A coolant coupling locks with twelve 3 mm balls, and this sliding sleeve traps or frees them. Depths are from the front face of the socket body that carries it.

- The balls are centred at 4.2. Locked, their tops are held at 10.8 mm radius, pushing out with 23 N each. Within 5 mm of rearward pull they must be free to rise to 11.45 mm.
- The body is 21.5 mm across. It has a 25.9 mm collar from 22.5 to 23.7, to stop the pull.
- At the front, a snap ring of 1 mm wire, centred on 21.5 mm diameter at 1.5, stops the return.
- A spring, 24.3 mm outside and 21.9 inside, stands on the collar's front. It gives the 10 N needed at rest when 15.5 long.
- The plug's 23.2 mm flange enters from the front; a 26 mm collar follows 4.1 ahead of the body.
- A colour band, 1.5 × 1, must sit flush and visible.
- Wet gloves; at most 32 mm across; 20,000 a year.

The sleeve is all steps in one bore, so it is turned from 6061-T6 and hard anodised against the balls.

A 21.6 mm land covers the balls from 2.2 to 7.0 deep, where the spring seats. In front, a 45° flank rests on the snap ring and cams the balls inwards on the return. It opens to a 23.7 mm mouth, which clears the raised balls by 0.4 mm and takes the plug's flange. The balls are free after 3.3 mm, and an inner step meets the collar at 4 mm.

The front edge stands 3.3 mm ahead of the body, 0.8 mm short of the plug's collar.

For grip, two bands rise from a 27 mm waist to 28 mm and carry a diamond knurl 0.2 mm deep. It is rolled while the bar is still solid, since only 0.8 mm of wall remains under the rear band. The colour band's groove is in the front rim.

CAD program (CadQuery, mm):

```python
"""Lock sleeve.

Its front edge is at z = 0 and its rear toward -z. Locked, that edge stands 3.3 ahead of the socket body's
front face, so a depth here is 3.3 more than the same depth from the body. Only STOP_AT and RING_AT are
counted from the body's face.
"""

import cadquery as cq
from math import pi, radians, sqrt, tan

PLAY = 0.1  # comes off each sliding shaft; with its limits the fit has 0.1 to 0.17
EDGE = 0.3  # chamfer that a hand meets
BREAK = 0.15  # chamfer on an edge that stays crisp
LOCK_BORE = 21.6  # land of the lock sleeve
SKIRT_BORE = 26
STOP_AT = 22.5
RING_AT = 1.5
RING_WIRE = 1
SLEEVE_D, WAIST_D, SLEEVE_L = 28, 27, 27
SLEEVE_MOUTH_D, OVERHANG, RIM_L = 23.7, 3.3, 5.3
KNURLS_AT, KNURL_L = (9.2, 21.6), 4.8
KNURL_STARTS, KNURL_LEAD = 40, 165  # shallow diamond knurl, rolled by a left-hand and a right-hand wheel
KNURL_DEPTH, KNURL_TIP, KNURL_ANGLE = 0.2, 0.2, 90  # a line's section through the axis
PULL = 4
LOCK_END, SPRING_BORE = 10.3, 25
LOCK_AT = OVERHANG + RING_AT + (RING_WIRE * sqrt(2) - PLAY) / 2  # the land's 45 degree flank rests on the stop ring
CODE_W = 1.5
CODE_T = 1  # thickness of the colour band, and the depth of its groove
SLEEVE_CODE_AT = 1.8


def rise(d1, d2, angle):
    """Length of a cone between two diameters, at an angle to the axis."""
    return abs(d2 - d1) / 2 / tan(radians(angle))


def band(at):
    """Contour of a raised, knurled band."""
    flank = (SLEEVE_D - WAIST_D) / 2
    return [(WAIST_D, at - flank), (SLEEVE_D, at), (SLEEVE_D, at + KNURL_L), (WAIST_D, at + KNURL_L + flank)]


SLEEVE_OUTSIDE = [
    (SLEEVE_D - 2 * EDGE, 0), (SLEEVE_D, EDGE), (SLEEVE_D, RIM_L), (WAIST_D, RIM_L + (SLEEVE_D - WAIST_D) / 2),
    *band(KNURLS_AT[0]), *band(KNURLS_AT[1])[:3], (SLEEVE_D - 2 * EDGE, SLEEVE_L)]
SKIRT_AT = OVERHANG + STOP_AT - PULL
SLEEVE_BORE = [
    (SLEEVE_MOUTH_D + 2 * BREAK, 0), (SLEEVE_MOUTH_D, BREAK), (SLEEVE_MOUTH_D, LOCK_AT - rise(LOCK_BORE, SLEEVE_MOUTH_D, 45)),
    (LOCK_BORE, LOCK_AT), (LOCK_BORE, LOCK_END), (SPRING_BORE, LOCK_END), (SPRING_BORE, SKIRT_AT), (SKIRT_BORE, SKIRT_AT),
    (SKIRT_BORE, SLEEVE_L - EDGE), (SKIRT_BORE + 2 * BREAK, SLEEVE_L)]


def section(contour):
    """The half section between a contour and the axis."""
    corners = [(0, contour[0][1]), *contour, (0, contour[-1][1])]
    return cq.Workplane("XZ").polyline([(d / 2, -depth) for d, depth in corners]).close()


def groove(root_d, open_d, at, width):
    """The section of a square groove."""
    return (
        cq.Workplane("XZ")
        .moveTo((root_d + open_d) / 4, -at - width / 2)
        .rect(abs(open_d - root_d) / 2, width)
    )


def knurl_line(at, hand):
    """One groove across a band."""
    middle, height = at + KNURL_L / 2, 2 * KNURL_DEPTH
    half_w = KNURL_TIP / 2 + height * tan(radians(KNURL_ANGLE / 2))
    profile = (
        cq.Workplane("XZ", origin=(SLEEVE_D / 2 - KNURL_DEPTH, 0, -middle))
        .polyline([(0, -KNURL_TIP / 2), (height, -half_w), (height, half_w), (0, KNURL_TIP / 2)])
        .close()
        .val()
    )
    reach = cq.Vector(0, hand * pi * SLEEVE_D, KNURL_LEAD).normalized() * (0.8 * KNURL_L)
    return cq.Solid.extrudeLinear(profile.translate(reach * -1), [], reach * 2)  # straight for so short a helix


sleeve = (
    section(SLEEVE_OUTSIDE).revolve(360, (0, 0, 0), (0, 1, 0))
    .cut(section(SLEEVE_BORE).revolve(360, (0, 0, 0), (0, 1, 0)))
    .cut(groove(SLEEVE_D - 2 * CODE_T, SLEEVE_D, SLEEVE_CODE_AT, CODE_W).revolve(360, (0, 0, 0), (0, 1, 0)))
)
for hand in (1, -1):
    lines = [knurl_line(at, hand) for at in KNURLS_AT]
    knurl = [
        line.rotate(cq.Vector(0, 0, 0), cq.Vector(0, 0, 1), 360 / KNURL_STARTS * i)
        for i in range(KNURL_STARTS)
        for line in lines
    ]
    sleeve = sleeve.cut(cq.Workplane().newObject(knurl))

result = sleeve
```
